On top of a robot's 48 mm tube, a housing must hold six blue lights and let them shine forward. From the tube's axis (x along it, y rearward, z up), it stands in a pocket 62.4 x 8.4 mm, centred at y = -0.5, with its floor at z = 21. Inside go a circuit board 47 mm long and 1 mm thick, its back at y = 0.1 and its top at z = 26.4, and in front of it a diffuser with its face at y = -3.1 and a 1 mm stud before each light; both enter from below. The lights sit at z = 25.2 and x = ±6.5, ±13 and ±19.5. Screws of 2.2 mm come up through the pocket's floor at x = ±27.5 and reach z = 25.5. The robot's wheels, 41 mm in radius, keep the floor off it if it rolls over, so it meets only hands and light knocks indoors. 300 a year.

Six small windows and a thin rim are too fine for filament, so the bar is printed in PA12 powder. Each window is 3.4 x 2.2 mm. The front wall is 1.4 mm, and its face is sunk 0.4 mm inside a 0.8 mm rim, which leaves 1 mm round the windows.

The cavity is open below, 47.4 mm long and 3.4 mm deep, so diffuser and board slide up into it and the pocket's floor then shuts them in. The top is at 27.6 mm, only 3.6 mm above the tube, and leaves 0.9 mm of roof over the cavity.

Behind the pocket the bar runs on as a slope that lies on the tube. It hides the pocket's rear edge and gives a knock from the front something to lean on. Pilot holes of 1.7 mm, 5.2 mm deep, take the screws from inside the tube, so none shows.

CAD program (OpenSCAD, mm):

```openscad
// Light bar.

$fn = 192;

TUBE_R = 24;
PLAY = 0.2;  // a side, between plastic pieces
PILOT_D = 1.7;
BAR_HALF = 31;
BAR_FRONT = -4.5;
BAR_BACK = 3.5;
BAR_FOOT = 10.5;
BAR_SEAT = 21;
BAR_TOP = 27.6;
BAR_RIM = 0.8;
BAR_RECESS = 0.4;
BAR_WALL = 1.4;
BAR_SCREW_X = 27.5;
LED_PITCH = 6.5;
LED_Z = 25.2;
WINDOW = [3.4, 2.2];
LED_X = [for (k = [-3, -2, -1, 1, 2, 3]) k * LED_PITCH];
LIGHT_HALF = 23.5;
LIGHT_Y = 0.1;
LIGHT_HIGH = 26.4;

END_R = 1.4;      // rounding of the top at both ends
ARC_Y = -1;       // the flat top ends here and the arc begins
ARC_END_Z = 22.5; // height of the arc at the foot
ARC_DROP = BAR_TOP - ARC_END_Z;
ARC_R = (pow(BAR_FOOT - ARC_Y, 2) + pow(ARC_DROP, 2)) / (2 * ARC_DROP);
eps = 0.01;

module rounded_rectangle(size, r) {
    offset(r = r)
        square([size[0] - 2 * r, size[1] - 2 * r], center = true);
}

// extrudes a YZ profile along x, half to each side
module along_x(half) {
    rotate([90, 0, 90])
        linear_extrude(2 * half, center = true)
            children();
}

// cuts an XZ profile into the front face
module front_cut(depth) {
    translate([0, BAR_FRONT + depth, 0])
        rotate([90, 0, 0])
            linear_extrude(depth + eps)
                children();
}

// side profile, with its top lowered by inset
module bar_profile(inset = 0) {
    intersection() {
        translate([BAR_FRONT, BAR_SEAT])
            square([BAR_FOOT - BAR_FRONT, BAR_TOP - BAR_SEAT]);
        hull()
            for (y = [ARC_Y, BAR_FRONT - 1])
                translate([y, BAR_TOP - ARC_R])
                    circle(ARC_R - inset);
    }
}

module bar_body() {
    hull()
        for (a = [0 : 5 : 90])
            along_x(BAR_HALF - END_R * (1 - sin(a)))
                bar_profile(END_R * (1 - cos(a)));
}

module bar() {
    difference() {
        bar_body();

        // the rear slope lies on the tube
        along_x(BAR_HALF + eps)
            intersection() {
                circle(TUBE_R + 0.1);
                translate([BAR_BACK, -BAR_TOP])
                    square([TUBE_R, 2 * BAR_TOP]);
            }

        // sunk face inside a rim, and six windows
        front_cut(BAR_RECESS)
            translate([0, BAR_TOP - BAR_RIM - 4 / 2])
                rounded_rectangle([2 * (BAR_HALF - BAR_RIM), 4], 0.7);
        front_cut(2 * BAR_WALL)
            for (x = LED_X)
                translate([x, LED_Z])
                    rounded_rectangle(WINDOW, 0.9);

        // room for diffuser and board, and pilot holes
        translate([-(LIGHT_HALF + PLAY), BAR_FRONT + BAR_WALL, BAR_SEAT - eps])
            cube([2 * (LIGHT_HALF + PLAY),
                  LIGHT_Y + PLAY - BAR_FRONT - BAR_WALL,
                  LIGHT_HIGH + 0.3 - BAR_SEAT + eps]);
        for (x = [-BAR_SCREW_X, BAR_SCREW_X])
            translate([x, 0, BAR_SEAT - eps])
                cylinder(d = PILOT_D, h = 5.2 + eps);
    }
}

bar();
```
